Design the bulkhead that holds two of a drone helicopter's swashplate servos between its side plates.

- Datum: the mid-plane, at the height of the servos' output axes.
- Servo axes at y = ±13.2 mm, z = 0, pointing aft. Each case is 40 high and 20 wide, centred 10 below its axis, and passes through the bulkhead. Its ears have holes on 48 x 10, round the same centre.
- A lead sleeve, 4.4 wide, stands 3 out of each case's upper end and must pass through too.
- Side plates at y = ±40, with holes for M3 screws at z = -32 and 20.
- A drive belt runs below, its top edge at z = -41. The side plates end at z = 30.
- Each servo can pull 122 N up or down, 21 mm aft of its ears.
- Wet outdoor use; 200 a year.

Any give in this bulkhead becomes error in blade pitch, so I mill it from 6061-T6 rather than print it in nylon. It also ties the side plates together.

It is 6 mm thick. That leaves 1.5 mm of metal on each side of the M3 threads in its edges, and gives the servo screws a full thread without nuts. The plate is 80 wide and runs from z = -39 to 25, so it clears the belt by 2 mm.

Each window is 40.8 x 20.8, 0.4 clear of the case all round. A 5.6 mm web remains between the two. A notch 4.6 wide runs 5.8 above each window, so that a servo can be pushed in with its lead attached; it passes between the two upper screws. The pull of 122 N at 21 mm is 2.6 N m, which the screws 48 mm apart take with about 53 N per pair.

The part in FreeCAD (millimetres):

```python
"""Front servo mount. Drawn flat: x is the brief's z, upward from the servos' axes, and z runs aft from the front face."""

import math
import FreeCAD as App
import Part
from FreeCAD import Vector

TAP_DRILL = {3: 2.5, 4: 3.3, 5: 4.2, 6: 5}
PITCH = {3: 0.5, 4: 0.7, 5: 0.8, 6: 1}
EDGE_THREAD = 8.5  # depth of the M3 threads that take the side plates
INSIDE = 40
FIXED_R = 36
SERVO_CASE = (40, 20)
SERVO_AXIS = 10
SERVO_HOLES = (48, 10)
HORN = 18
SERVO_Z = 432
MOUNT = 6
LEAD_WAY = (16.2, 4.6)
SERVO_MID = SERVO_AXIS - SERVO_CASE[0] / 2
SERVO_SCREWS = [(SERVO_MID + i * SERVO_HOLES[0] / 2, j * SERVO_HOLES[1] / 2) for i in (-1, 1) for j in (-1, 1)]
FRONT_SERVO_Y = FIXED_R * math.sin(math.radians(60)) - HORN
FRONT_MOUNT_SCREWS = (400, 452)
Y = Vector(0, 1, 0)


def rounded_block(x, y, length, width, r):
    """A block as thick as the mount, centred on x and y, with rounded upright edges."""
    block = Part.makeBox(length, width, MOUNT, Vector(x - length / 2, y - width / 2, 0))
    upright = [e for e in block.Edges if e.BoundBox.ZLength > MOUNT / 2]
    return block.makeFillet(r, upright)


def bore(shape, at, way, d, depth):
    return shape.cut(Part.makeCylinder(d / 2, depth, at, way))


def tapped(shape, at, way, d, depth):
    """A blind thread, drilled three pitches deeper."""
    shape = bore(shape, at, way, d, depth)
    return bore(shape, at, way, TAP_DRILL[d], depth + 3 * PITCH[d])


def edge_threads(shape, places, half=INSIDE):
    """M3 threads from both sides, for the screws through the side plates."""
    for x, z in places:
        for side in (1, -1):
            shape = tapped(shape, Vector(x, side * half, z), Y * -side, 3, EDGE_THREAD)
    return shape


low = 393
high = 457
servos = [FRONT_SERVO_Y, -FRONT_SERVO_Y]
screws = FRONT_MOUNT_SCREWS

mount = rounded_block((low + high) / 2 - SERVO_Z, 0, high - low, 2 * INSIDE, 1)
for y in servos:
    mount = mount.cut(rounded_block(SERVO_MID, y, SERVO_CASE[0] + 0.8, SERVO_CASE[1] + 0.8, 1.6))
    mount = mount.cut(rounded_block(0, y, 2 * LEAD_WAY[0], LEAD_WAY[1], 1.6))
    for px, py in SERVO_SCREWS:
        mount = bore(mount, Vector(px, y + py, 0), Vector(0, 0, 1), 3, MOUNT)  # M3
mount = edge_threads(mount, [(z - SERVO_Z, MOUNT / 2) for z in screws])

result = mount.removeSplitter()
Part.show(result)
```
